- Locks a sliding float in a tubular handle bar at either of two places, 32 mm apart. A fingertip frees it.
- Datum: bar's axis; heights are measured from it, mm.
- Bar wall: from 45.2 to 47.2 high at the button. It has two round seats, 14.2 across, joined by a slot 8.4 wide.
- The button rides in a square well in the float: 18 wide at the top, 17.7 at the floor, which is at 30.35.
- Spring under it: 9 outside, 14.5 long when fitted, standing on the well's floor.
- Load along the slot: allow 200 N.
- Works wet, with grit, without grease.
- 40,000 a year.

The lock needs two diameters: one that fills a seat and one that passes the slot. A collar 13.6 mm across stands in the seat, over 1.9 mm of the wall's height. Toward the other seat the slot's mouth takes away 8.4 mm of the wall, so the collar bears only on the shoulders beside it, 13.6 - 8.4 = 5.2 mm across in all. At 200 N that makes 200 / (5.2 x 1.9) = 20 MPa. Acetal yields at about 65 MPa and the bar's ASA at about 40, so both hold. Above it a 7.6 mm neck stands 3.6 mm out of the bar.

The neck can be pressed down 4 mm, until its top is just below the bar's surface. The collar is then at least 1.5 mm clear of the wall, and the float slides with only the neck in the slot.

The foot is 17 mm square and 10 mm high, so it runs straight in the well. Its shoulders meet the bar's inside and stop the button from coming out.

It is cored from below, with 1.8 mm walls and a 9.6 mm bore for the spring. Acetal slides wet without grease, and the mould needs no slides.

CAD program (build123d, mm):

```python
"""Float button. Its collar stands in a seat of the bar; pressed down, only its neck is in the slot."""

from math import radians, tan
from build123d import *

DRAFT = 0.6
LEAD_IN = 0.7
BAR_R = 48
LATCH_W = 17
LATCH_D = 13.6
LATCH_NECK_D = 7.6
LATCH_TOP = 44.35
LATCH_FLOOR = 30.35
LATCH_TRAVEL = 4
CUT = Mode.SUBTRACT


def outline(*points, r=0):
    with BuildSketch() as shape:
        Polygon(*points, align=None)
        if r:
            fillet(shape.vertices(), r)
    return shape.sketch


def rectangle(u, v, r=0):
    """Spans are (from, to), or one number for plus and minus."""
    (u0, u1), (v0, v1) = (sorted(s) if isinstance(s, tuple) else (-s, s) for s in (u, v))
    return outline((u0, v0), (u1, v0), (u1, v1), (u0, v1), r=r)


def pulled(sketch, start, end, on=Plane.XY, draft=DRAFT, mode=Mode.ADD):
    """Extrudes a sketch from start to end; the draft narrows it toward end."""
    body = extrude(sketch, abs(end - start), dir=(0, 0, 1), taper=draft, mode=Mode.PRIVATE)
    add(on.offset(start).location * (body if end > start else body.mirror(Plane.XY)), mode=mode)


def revolved(profile, on=Plane.XY, mode=Mode.ADD):
    """Revolves a sketch, or a list of (radius, height), about the plane's normal."""
    section = Plane.XZ.location * (outline(*profile) if isinstance(profile, list) else profile)
    add(on.location * revolve(section, Axis.Z, mode=Mode.PRIVATE), mode=mode)


def boss(d, start, end, at=(0, 0), on=Plane.XY, draft=DRAFT, bore=0, mode=Mode.ADD):
    """A round boss, d across at start. With a bore it is a tube, drafted inside too."""
    lean = abs(end - start) * tan(radians(draft))
    profile = [(bore / 2, start), (d / 2, start), (d / 2 - lean, end), (bore and bore / 2 + lean, end)]
    revolved(profile, Plane(on.from_local_coords(at), on.x_dir, on.z_dir), mode)


def hole(d, start, end, at=(0, 0), on=Plane.XY, draft=0):
    boss(d, start, end, at, on, draft, mode=CUT)


LATCH_SPRING = (9, 0.7, LATCH_TOP + 0.5 - LATCH_FLOOR)

foot = LATCH_FLOOR + LATCH_TRAVEL
with BuildPart() as button:
    pulled(rectangle(LATCH_W / 2, LATCH_W / 2, 3), foot, LATCH_TOP)
    chamfer(button.edges().group_by(Axis.Z)[0], LEAD_IN)
    revolved([(0, LATCH_TOP), (LATCH_D / 2, LATCH_TOP), (LATCH_D / 2 - 0.1, BAR_R - 0.9), (LATCH_NECK_D / 2, BAR_R - 0.9), (LATCH_NECK_D / 2 - 0.1, BAR_R + 2), (LATCH_NECK_D / 2 - 0.9, BAR_R + 2.8), (0, BAR_R + 2.8)])
    pulled(rectangle(LATCH_W / 2 - 1.8, LATCH_W / 2 - 1.8, 1.5), foot, LATCH_TOP - 2, mode=CUT)
    hole(LATCH_SPRING[0] + 0.6, foot, LATCH_TOP + 0.5)
    hole(4, LATCH_TOP, BAR_R + 1)

result = button.part
```
